- Right side of a robot's eight-sided chest.
- Datum: on the road; x right, y forward, z up. Inner faces: side x 246, back y -190, front y 72, corners cut 64 × 64.
- Shoulder housing ends at x 246 on the axis y -60, z 1390, with M4 threads 34 fore and aft. Its 55 mm bearing must come out past this panel.
- Back and front covers lap outside it, with M4 screws at x 168, z 1100, 1240 and 1380; one more in front at 1414.
- Roof underside at z 1430.5, on a 2 mm gasket. The floor, z 1062, has a flange inside with M4 at y -90 and -20, z 1047.
- A stay in the rear corner: M4 at z 1140 and 1335, 37 along the corner face, and at 1335, 14 along the side.
- The arm swings past x 250 at its shoulder ring and its untwisted elbow sleeve, and past x 256 between them. The sleeve also twists about the arm's axis, x 300 when the arm hangs straight, with its corners 60.5 from it. The controller keeps a hanging arm rolled out.
- Rain; 20 a year.

Five flat faces and four 45 degree bends make the whole side from one blank, with no joint at the corners. I use 1.5 mm 5052-H32, powder coated. Its outer face is at x 247.5, which leaves only 2.5 mm to the arm's ring, and to its sleeve while the arm hangs straight and untwisted. Twisted, the sleeve's corners would reach x 239.5, 8 mm into the panel. Only the controller prevents that, and it must hold at least 4 degrees of roll there: they carry the sleeve's top, 185 mm below the shoulder, 13 mm out and leave 5 mm. Low M4 button heads stand out 2.2 mm, and all of them lie clear of the path of both.

The front and back faces are laps 26 mm wide, with 5.4 mm holes for self-clinching nuts. The covers can then be screwed on from outside with the chest closed.

A 56 mm hole at the shoulder passes the 55 mm bearing. Two 4.5 mm holes beside it tie the panel to the housing.

The top edge stops 1.3 mm below the roof, which presses the 2 mm gasket to about two thirds. The lower edge falls from z 1044 at the back to 1018 at the front, so it laps the floor by at least 18 mm and sheds rain outside it.

The model, in build123d:

```python
"""Right chest side."""

import math
from functools import cache
from build123d import *

SIDES = (1, -1)  # right, left
X, Y, Z = Vector(1, 0, 0), Vector(0, 1, 0), Vector(0, 0, 1)
CLEAR = {3: 3.4, 4: 4.5, 5: 5.5, 6: 6.6, 8: 9, 10: 11}
CLINCH = {4: (5.4, 7.9, 2), 5: (6.4, 8.7, 2), 6: (8.7, 11, 4)}  # shank, body, height
BEARINGS = {"6006": (30, 55, 13), "6808": (40, 52, 7), "6805": (25, 37, 7), "6803": (17, 26, 5), "6002": (15, 32, 9), "6800": (10, 19, 5)}
SPINE_Y = -60
SKIN_T = 1.5
CHEST_X, CHEST_REAR, CHEST_FRONT, CHEST_CORNER, CHEST_TOP = 246, -190, 72, 64, 1430.5
CHEST_HEM = (1044, 1040, 1022, 1018)
CHEST_LAP = 26
CHEST_BROW = 1400
CHEST_BOLT_X, CHEST_BOLTS, HEM_BOLTS, HEM_Z = 168, (1100, 1240, 1380), (-90, -20), 1047
STAY_Z = (1140, 1335)
STAY_BOLTS = (37, 14)
ROOF_GAP = 1.3
SHOULDER_Y = SPINE_Y
SHOULDER_Z = 1390
PITCH_PCD = 68


def frame(at, along, x=None):
    """A place whose z axis points along."""
    return Plane(Vector(at), x_dir=x, z_dir=Vector(along)).location


def across(p, side=-1):
    """The same point on that side of the robot."""
    p = Vector(p)
    return Vector(side * p.X, p.Y, p.Z)


def grid(a, b):
    return [(i * a / 2, j * b / 2) for i in ((-1, 1) if a else (0,)) for j in ((-1, 1) if b else (0,))]


def normal_of(loop):
    return sum(((a - loop[0]).cross(b - loop[0]) for a, b in zip(loop, loop[1:])), Vector()).normalized()


def trimmed(loop, point, inward):
    """What is left of an outline on the inward side of a line."""
    out = []
    for a, b in zip(loop, loop[1:] + loop[:1]):
        da, db = (a - point).dot(inward), (b - point).dot(inward)
        if da >= 0:
            out.append(a)
        if da * db < 0:
            out.append(a + (b - a) * (da / (da - db)))
    return out


def folded(t, out, *facets, radius=None):
    """Folded sheet, t thick, that lies on the side `out` of the first facet. The first edge of each further facet is its bend."""
    r, loops = radius or t, [[Vector(p) for p in facet] for facet in facets]
    if normal_of(loops[0]).dot(Vector(out)) < 0:
        loops[0].reverse()
    bends = []
    for k, loop in enumerate(loops[1:], 1):
        a, b = loop[:2]
        j, p, e = next((j, p, (q - p).normalized()) for j in range(k) for p, q in zip(loops[j], loops[j][1:] + loops[j][:1])
                       if all((v - p).cross((q - p).normalized()).length < 1e-4 for v in (a, b)))
        if (b - a).dot(e) > 0:
            loop.reverse()
        bends.append((j, k, p, e))
    normals, folds = [normal_of(loop) for loop in loops], []
    for j, k, p, e in bends:
        angle = math.degrees(math.atan2(normals[j].cross(normals[k]).dot(e), normals[j].dot(normals[k])))
        back = (r if angle > 0 else r + t) * math.tan(math.radians(abs(angle) / 2))
        tangents = [(i, p + inward * back, inward) for i, inward in ((j, normals[j].cross(e)), (k, e.cross(normals[k])))]
        for i, point, inward in tangents:
            loops[i] = trimmed(loops[i], point, inward)
        folds.append((tangents, e, angle))
    solids = [Solid.extrude(Face(Wire.make_polygon(loop)), n * t) for loop, n in zip(loops, normals)]
    for tangents, e, angle in folds:
        spans = [[(v - point).dot(e) for v in loops[i] if abs((v - point).dot(inward)) < 1e-5] for i, point, inward in tangents]
        point, n = tangents[0][1], normals[tangents[0][0]]
        a, b = point + e * max(map(min, spans)), point + e * min(map(max, spans))
        axis = Axis(point - n * r, e) if angle > 0 else Axis(point + n * (r + t), -e)
        solids.append(Solid.revolve(Face(Wire.make_polygon([a, b, b + n * t, a + n * t])), abs(angle), axis))
    return solids[0].fuse(*solids[1:], tol=1e-4).clean() if bends else solids[0]


def pierce(places, d, t):
    """Round holes through a wall of t, either side of each place."""
    with Locations(*places):
        Cylinder(d / 2, 2 * t + 1, mode=Mode.SUBTRACT)


CHEST_PLAN = [(CHEST_X - CHEST_CORNER, CHEST_REAR), (CHEST_X, CHEST_REAR + CHEST_CORNER), (CHEST_X, CHEST_FRONT - CHEST_CORNER), (CHEST_X - CHEST_CORNER, CHEST_FRONT)]


def chest_screws(y, sides=SIDES, heights=CHEST_BOLTS):
    return [frame((s * CHEST_BOLT_X, y, z), Y * math.copysign(1, y)) for s in sides for z in heights]


def hem_screws(side, x):
    return [frame((side * x, y, HEM_Z), X * side) for y in HEM_BOLTS]


def cheek_screws(side, x):
    return [frame((side * x, SHOULDER_Y + y, SHOULDER_Z), X * side) for _, y in grid(0, PITCH_PCD)]


STAY_CORNER, STAY_WAYS = Vector(*CHEST_PLAN[1]), [(-X - Y).normalized(), Y]


def stay_screws(side, inset=0, count=3):
    places = [(STAY_CORNER + way * reach + Z * z, out) for z in STAY_Z[::-1] for way, reach, out in zip(STAY_WAYS, STAY_BOLTS, ((X - Y).normalized(), X))]
    return [frame(across(p - out * inset, side), across(out, side)) for p, out in places[:count]]


@cache
def make_right_chest_side():
    plan = [(CHEST_PLAN[0][0] - CHEST_LAP, CHEST_REAR), *CHEST_PLAN, (CHEST_PLAN[3][0] - CHEST_LAP, CHEST_FRONT)]
    posts = [[(x, y, hem), (x, y, CHEST_TOP - ROOF_GAP)] for (x, y), hem in zip(plan, (CHEST_HEM[0], *CHEST_HEM, CHEST_HEM[-1]))]
    with BuildPart() as side:
        add(folded(SKIN_T, X, *(posts[a] + posts[b][::-1] for a, b in ((2, 3), (2, 1), (1, 0), (3, 4), (4, 5)))))
        pierce([frame((CHEST_X, SHOULDER_Y, SHOULDER_Z), X)], BEARINGS["6006"][1] + 1, SKIN_T)
        pierce(hem_screws(1, CHEST_X) + cheek_screws(1, CHEST_X) + stay_screws(1), CLEAR[4], SKIN_T)
        pierce(chest_screws(CHEST_REAR, [1]) + chest_screws(CHEST_FRONT, [1]) + chest_screws(CHEST_FRONT, [1], [CHEST_BROW + 14]), CLINCH[4][0], SKIN_T)
    return side.part


result = make_right_chest_side()
```
